- Gives a toy robot's foot its grip on tables and smooth floors.
- Fits a plastic barrel, 7.6 mm across, with ten shallow flutes along it. It is pushed on from one end and must stay without glue.
- The wheel's axle runs 6 mm above the floor.
- A toothed ring ends the barrel on one side, 4 mm from the foot's middle plane, on which the tyre must be centred. A fixed edge passes 0.4 mm beyond the barrel's end there.
- Torque to pass on: 19 N·mm in walking, 37 N·mm when a child holds the robot.
- Dry indoor use, dust, floor polish.
- 400,000 a year.

The axle's height sets the outside at 12 mm, and the ring, 4 mm from the middle, sets the width at 8 mm, so what I can choose is the rubber and the fit. The 12 mm is the size as moulded: on the barrel it grows to about 12.4 mm, so the axle runs 0.2 mm higher than asked. All the robot's wheels rise alike, so it still stands level; to bring the axle down to 6 mm, the tyre would have to be moulded 11.6 mm across.

Natural rubber grips a smooth floor well and takes repeated stretching. The bore is 7.0 mm, so it stretches by 0.6 mm on the barrel. With a 2.5 mm wall and a stiffness near 2 MPa, that squeezes the barrel with about 12 N in all, since the outer layers of so thick a ring stretch less than its bore. At a friction of 0.5 it passes on some 23 N·mm. This only just covers walking. For the 37 N·mm of a held robot it relies on the flutes, and that needs a test.

Both outer edges are rounded by 0.6 mm. The ring is the same from either side, so it can't be fitted the wrong way round. It is pressed in a hot mould that parts at mid-width.

CAD program (FreeCAD, mm):

```python
"""Tyre. Stretched 0.6 onto its roller."""

import FreeCAD as App
import Part
from FreeCAD import Vector

ROLLER_D = 12
ROLLER_HUB = (7.6, 13.6)
TYRE_W = 8

bore, half = ROLLER_HUB[0] / 2 - 0.3, TYRE_W / 2
tyre = Part.makeCylinder(ROLLER_D / 2, TYRE_W, Vector(0, 0, -half))
tyre = tyre.makeFillet(0.6, [e for e in tyre.Edges if isinstance(e.Curve, Part.Circle)])
tyre = tyre.cut(Part.makeCylinder(bore, TYRE_W + 2, Vector(0, 0, -half - 1)))

result = tyre
Part.show(result)
```
